A plastic cover hides two motors on the robot's turret, but its right side is open above and behind the shoulder. Please close that gap against splashes. We build 1,500 a year.

From the column's axis, x is forward, y left, and heights count from the deck. The opening lies at y = 29. Inside the cover, the roof is at 263 and the rear wall at x = −88. Two M5 cover screws need something to hold them: one down through the roof at x 0, y 40, one through the rear wall at y 40, height 35. The round shoulder, 92 in radius, is centred at x 150, height 140.

The deck has M6 threads at x −62 and −46, y 43; a motor flange begins at y 55. An upright 25 mm cable bundle on the axis must be tied at height 19. Its branches to the motors cross the opening forward of x = −40, between heights 30 and 115. A separate guard outside shelters that part from above and behind.

One folded sheet can close nearly all the rest of the gap, hold the bundle and take both cover screws. I cut it by laser from 2 mm S355, make four bends and powder coat it.

The wall stands at y 29 to 31. Its edge follows the cover 2 mm inside, and keeps 4 mm off the shoulder where the two come closest. Forward of x = −44 it is cut away from height 30 to 115 for the motor leads. Forward of the foot it stands 8 mm off the deck, where the guard shelters it too.

One corner still lets splashes in: below height 21 the wall starts only at x = −72, which leaves up to 16 mm open to the cover's rear wall. The wall must be drawn on down there, 2 mm inside the cover, with a 3 mm slot beside the foot and a notch under the rear tab's bend.

The foot turns left onto the deck with two 6.6 mm holes, and stops 3 mm short of the motor flange. A tongue turns right, past the bundle at 1 mm distance, with two tie slots 22 mm apart. Two tabs, 28 by 14 mm, lie just inside the cover's roof and rear wall. A 2 mm sheet would hold only two and a half turns of an M5 thread, so each tab has a 6.4 mm hole for a self-clinching nut.

The model, in CadQuery:

```python
"""Motor screen. x and y count from the column's axis, but z = 0 lies 385 mm below the deck."""

from math import acos, sin, sqrt, tan
import cadquery as cq

X, Y, Z = cq.Vector(1, 0, 0), cq.Vector(0, 1, 0), cq.Vector(0, 0, 1)
SHEET = 2
CLEAR = {3: 3.4, 4: 4.5, 5: 5.5, 6: 6.6, 8: 9, 10: 11, 12: 13.5, 16: 18}
DECK_Z = 385
COVER_WALL = 3.5
SHOULDER_COVER = [(-92, 374, 30), (205, 374, 50), (248, 470, 80), (248, 623, 48), (82, 623, 25), (46, 652, 30), (-52, 652, 30), (-92, 608, 40)]


def outline(plane, corners):
    """A closed wire on a workplane through corners (x, y) or (x, y, radius), the first of them sharp."""
    points = [cq.Vector(c[0], c[1]) for c in corners]
    wire = plane.moveTo(points[0].x, points[0].y)
    for k, corner in enumerate(corners[1:], 1):
        here, radius = points[k], corner[2] if len(corner) > 2 else 0
        if not radius:
            wire = wire.lineTo(here.x, here.y)
            continue
        back, on = (points[k - 1] - here).normalized(), (points[(k + 1) % len(points)] - here).normalized()
        half = acos(back.dot(on)) / 2
        crown = here + (back + on).normalized() * (radius / sin(half) - radius)
        start, end = here + back * (radius / tan(half)), here + on * (radius / tan(half))
        wire = wire.lineTo(start.x, start.y).threePointArc((crown.x, crown.y), (end.x, end.y))
    return wire.close()


COVER_SCREW_Y = 46
SCREEN_SCREWS = [(x, 43) for x in (-62, -46)]


def inset(corners, by):
    """A counter-clockwise outline drawn in by the same amount all round."""
    points, result = [cq.Vector(c[0], c[1]) for c in corners], []
    for k, (x, y, radius) in enumerate(corners):
        before, after = (points[k] - points[k - 1]).normalized(), (points[(k + 1) % len(points)] - points[k]).normalized()
        shift = Z.cross(before + after) * (by / (1 + before.dot(after)))
        result.append((x + shift.x, y + shift.y, radius - by if before.cross(after).z > 0 else radius + by))
    return result


BUNDLE_D = 25
OUTSIDE = 2 * SHEET  # the outer radius of a bend
SCREEN_Y, SCREEN_REAR, SCREEN_TOP = 31, -84, 644
CLINCH = {4: (5.4, 7.9), 5: (6.4, 8.7)}  # self-clinching nuts: hole, body


def flange(origin, way, out, width, length):
    """A bend and the flat beyond it, which runs along way; out points away from the wall's edge."""
    c = sqrt(0.5)
    strip = (
        cq.Workplane("XY")
        .moveTo(0, 0)
        .lineTo(-SHEET, 0)
        .threePointArc((SHEET - OUTSIDE * c, OUTSIDE * c), (SHEET, OUTSIDE))
        .lineTo(SHEET + length, OUTSIDE)
        .lineTo(SHEET + length, SHEET)
        .lineTo(SHEET, SHEET)
        .threePointArc((SHEET - SHEET * c, SHEET * c), (0, 0))
        .close()
        .extrude(width)
        .edges(">X and |Y")
        .fillet(4)
    )
    place = cq.Location(cq.Plane(origin=origin, xDir=way, normal=way.cross(out)))
    return cq.Workplane(obj=strip.val().moved(place))


low, tip = DECK_Z + OUTSIDE, BUNDLE_D / 2 - 1
brow = inset(SHOULDER_COVER, COVER_WALL + 2)[4:]
top, rear = brow[1][1], brow[3][0]
screen = outline(
    cq.Workplane("XZ", origin=(0, SCREEN_Y, 0)),
    [(-72, low), (-36, low), (-36, low + 4), (tip, low + 4), (tip, low + 26), (-44, low + 26, 8), (-44, 500, 8), (54, 500, 4), (54, 572, 60), (104, brow[0][1], 2), *brow[:2],
     (17, top), (17, SCREEN_TOP - 3), (14, SCREEN_TOP - 3), (14, SCREEN_TOP), (-14, SCREEN_TOP), (-14, SCREEN_TOP - 3), (-17, SCREEN_TOP - 3), (-17, top), *brow[2:],
     (rear, 437), (SCREEN_REAR + 3, 437), (SCREEN_REAR + 3, 434), (SCREEN_REAR, 434), (SCREEN_REAR, 406), (-72, 406)],
).extrude(SHEET)

# the cable bundle's flange, with two windows for a tie
middle = SCREEN_Y - OUTSIDE
windows = (
    cq.Workplane("XY", origin=(tip + OUTSIDE - SHEET / 2, 0, low + 15))
    .pushPoints([(0, -11), (0, 11)])
    .box(2 * SHEET, 4, 10)
    .edges("|X")
    .fillet(1)
)
screen = screen.union(flange((tip, SCREEN_Y - SHEET, low + 4), -Y, X, 22, middle + 20)).cut(windows)

# the foot on the deck
screw_holes = cq.Workplane("XY", origin=(0, 0, DECK_Z)).pushPoints(SCREEN_SCREWS).circle(CLEAR[6] / 2).extrude(SHEET)
screen = screen.union(flange((-36, SCREEN_Y, low), Y, -Z, 36, 19)).cut(screw_holes)

# the top and rear tabs, with holes for the cover's nuts
top_nut_hole = (
    cq.Workplane("XY", origin=(0, COVER_SCREW_Y - 6, SCREEN_TOP + OUTSIDE))
    .circle(CLINCH[5][0] / 2)
    .extrude(-SHEET)
)
rear_nut_hole = (
    cq.Workplane("YZ", origin=(SCREEN_REAR - OUTSIDE, COVER_SCREW_Y - 6, 420))
    .circle(CLINCH[5][0] / 2)
    .extrude(SHEET)
)
screen = (
    screen
    .union(flange((-14, SCREEN_Y, SCREEN_TOP), Y, Z, 28, 14))
    .union(flange((SCREEN_REAR, SCREEN_Y, 406), Y, -X, 28, 14))
    .cut(top_nut_hole)
    .cut(rear_nut_hole)
)

result = screen
```
